On top of a fume hood's carbon cassette stands a box that gathers the cleaned air, 220 m³/h, and leads it into a fan. Heights are from its seat, positions from its centre; 2,000 a year.

- **Seat:** flat, with guides 705 × 376 mm apart. A foam loop, 696 × 367 mm outside, 8 wide and 6 thick, seals under the box, squeezed by a third.
- **Lid:** steel, underside at 164 mm, screwed at x = 0 and ±330, y = ±191. Its skirts, 397 mm apart inside, hang over the box's front and rear down to 130.5 mm. It may carry another 98 N.
- **Fan:** hangs centrally from the lid. Its 190 mm wheel has a 132 mm inlet eye with its lower edge at 95 mm.
- **Services:** a cable leaves the front at x = 50; an M12 elbow for air samples goes through the right end, 140 mm forward of centre. Both are at 88 mm.

One person lifts the 7 kg unit by its ends, and fingers must not reach the wheel from below. Covers leave 778 × 412 mm.

The box has to seal below, feed the fan in the middle and carry the lid. One polypropylene moulding with 3 mm walls does all three.

The foot is 701 × 372 mm, 2 mm clear of the guides. Its groove, 7 mm wide and 4 mm deep, grips the foam and sets its squeeze.

Inside, walls leaning in at 30° gather the air under a deck 80 mm up. There a bell with a 20 mm radius leads it into a 120 mm throat. The bell's lip ends at 97 mm, so it reaches 2 mm into the wheel's eye with about 2 mm free all round; little air can loop back. Across the throat, 15 bars 8 mm apart and 8 mm high keep fingers from the wheel. Bars 11 mm apart would leave gaps of about 9 mm and let slim fingers in: ISO 13857 asks for 80 mm behind a slot of 8 to 10 mm, and the wheel's hub turns 25 mm above the bars' undersides. The gaps here, under 6 mm, need only 10 mm behind them. Even the rim of the wheel's eye is about 14 mm away, 8 up and 6 out over the bell's lip. Two thirds of the throat stay open to the air.

The cable and sampling holes are drilled above the deck, on the cleaned side. The top flange overhangs the ends by about 16 mm as grips, and six bosses take the lid's screws.

The model, in FreeCAD:

```python
"""Fan box."""

import math
import FreeCAD as App
import Part
from FreeCAD import Vector

SIDES = (-1, 1)
WALL = 3
DRAFT = 1
GROMMET_HOLE = 12
FOOT_L, FOOT_W, FOOT_R, FOOT_RIM = 701, 372, 16, 4  # the same foot on cassette and fan box; their ends overhang it, as grips
RIB_T = 2
GASKET_W = 8
GASKET_PINCH = 0.5  # a side, in a groove under the foot
FOOT_BAND = WALL + GASKET_W - 2 * GASKET_PINCH + RIB_T
BOX_H, BOX_RIM, HOPPER, HOPPER_R, HOPPER_LEAN, DECK_Z = 164, (738, 391), (660, 330), 55, 30, 80
BELL_D, BELL_R = 120, 20
GUARD_BAR, GUARD_H, GUARD_PITCH, GUARD_COUNT = 2.2, 8, 8, 15  # gaps under 6, against slim fingers
LID_SCREWS = [(x, s * 191) for x in (-330, 0, 330) for s in SIDES]
FAN_H = 69
BELL_TOP = BOX_H - FAN_H + 2
FAN_WIRE_X = 50
ELBOW_Y = -140
OUTLET_Z = 88


def rectangle(length, width, radius, z):
    """A centred rectangular wire at height z, with rounded corners if radius is not 0."""
    x, y = length / 2 - radius, width / 2 - radius
    corners = [Vector(x, y, z), Vector(-x, y, z), Vector(-x, -y, z), Vector(x, -y, z)]
    if not radius:
        return Part.makePolygon(corners + corners[:1])
    arcs = [Part.makeCircle(radius, c, Vector(0, 0, 1), 90 * i, 90 * i + 90) for i, c in enumerate(corners)]
    edges = []
    for arc, following in zip(arcs, arcs[1:] + arcs[:1]):
        edges += [arc, Part.makeLine(arc.Vertexes[-1].Point, following.Vertexes[0].Point)]
    return Part.Wire(edges)


def frustum(length, width, radius, z0, z1, flare=DRAFT, grow=0):
    """A rounded block that widens upward by flare degrees; length, width and radius hold at z = 0, grow is added all round."""
    ends = []
    for z in (z0, z1):
        out = grow + z * math.tan(math.radians(flare))
        ends.append(rectangle(length + 2 * out, width + 2 * out, radius + out if radius else 0, z))
    return Part.makeLoft(ends, True, True)


def tub(height, rim):
    """The walls, floor, foot and top flange that cassette and fan box share."""
    part = frustum(FOOT_L, FOOT_W, FOOT_R, 0, height)
    part = part.fuse(frustum(*rim, 8, -WALL, 0).translated(Vector(0, 0, height))).removeSplitter()
    part = part.cut(frustum(FOOT_L, FOOT_W, FOOT_R, FOOT_RIM + WALL, height, grow=-WALL))
    part = part.cut(frustum(FOOT_L, FOOT_W, FOOT_R, 0, FOOT_RIM, -DRAFT, -WALL))
    part = part.fuse(frustum(FOOT_L, FOOT_W, FOOT_R, 0, FOOT_RIM, DRAFT, RIB_T - FOOT_BAND)).removeSplitter()
    part = part.cut(frustum(FOOT_L, FOOT_W, FOOT_R, 0, FOOT_RIM, -DRAFT, -FOOT_BAND))
    return part.removeSplitter()


def hopper(grow):
    """The room over the cassette that gathers the air, with grow added to its walls and deck."""
    return frustum(*HOPPER, HOPPER_R, FOOT_RIM, DECK_Z + grow, -HOPPER_LEAN, grow / math.cos(math.radians(HOPPER_LEAN)))


def bell(grow):
    """The room in the fan's inlet bell, which reaches 2 into the wheel."""
    r = BELL_R - grow
    x, z = BELL_D / 2 + BELL_R, DECK_Z + BELL_R
    lip = Vector(x, 0, z - r)
    middle = Vector(x - r * math.sqrt(0.5), 0, z - r * math.sqrt(0.5))
    throat = Vector(x - math.sqrt(r**2 - (z - BELL_TOP)**2), 0, BELL_TOP)
    points = [throat, Vector(0, 0, BELL_TOP), Vector(0, 0, DECK_Z), Vector(x, 0, DECK_Z)]
    if grow:
        points.append(lip)
    profile = Part.Wire([Part.Arc(lip, middle, throat).toShape()] + Part.makePolygon(points).Edges)
    return Part.Face(profile).revolve(Vector(0, 0, 0), Vector(0, 0, 1), 360)


def inlet_guard():
    """Bars across the bell's throat keep fingers from the wheel when the fan box is lifted off."""
    z = BELL_TOP - GUARD_H
    cross_bar = frustum(2 * BELL_D, GUARD_BAR, 0, 0, GUARD_H).translated(Vector(0, 0, z))
    bar = frustum(GUARD_BAR, 2 * BELL_D, 0, 0, GUARD_H)
    bars = [bar.translated(Vector((i - (GUARD_COUNT - 1) / 2) * GUARD_PITCH, 0, z)) for i in range(GUARD_COUNT)]
    return cross_bar.multiFuse(bars).removeSplitter().common(bell(WALL / 2))


def fan_box_moulding():
    box = tub(BOX_H, BOX_RIM)
    for room in (hopper, bell):
        box = box.fuse(room(WALL)).removeSplitter()
    for room in (hopper, bell):
        box = box.cut(room(0))
    box = box.fuse(inlet_guard()).removeSplitter()
    box = box.multiFuse([Part.makeCone(3.9, 4.2, 17, Vector(x, y, BOX_H - 17)) for x, y in LID_SCREWS]).removeSplitter()
    for x, y in LID_SCREWS:
        box = box.cut(Part.makeCone(1.3, 1.45, 14, Vector(x, y, BOX_H - 14)))
    return box


def on_box_wall(turn, along, span):
    """A place on the fan box's front wall, or on the wall that lies turn degrees further round."""
    return (
        App.Placement(Vector(0, 0, 0), App.Rotation(Vector(0, 0, 1), turn))
        * App.Placement(Vector(along, -span / 2, 0), App.Rotation(Vector(1, 0, 0), 90 + DRAFT))
        * App.Placement(Vector(0, OUTLET_Z, 0), App.Rotation())
    )


FAN_OUTLET, SAMPLE_OUTLET = on_box_wall(0, FAN_WIRE_X, FOOT_W), on_box_wall(90, ELBOW_Y, FOOT_L)
BOX_HOLES = [(FAN_OUTLET, GROMMET_HOLE), (SAMPLE_OUTLET, 12.2)]

box = fan_box_moulding()
for place, d in BOX_HOLES:
    hole = Part.makeCylinder(d / 2, 3 * WALL, Vector(0, 0, -1.5 * WALL))
    box = box.cut(hole.transformed(place.toMatrix()))

result = box
Part.show(result)
```
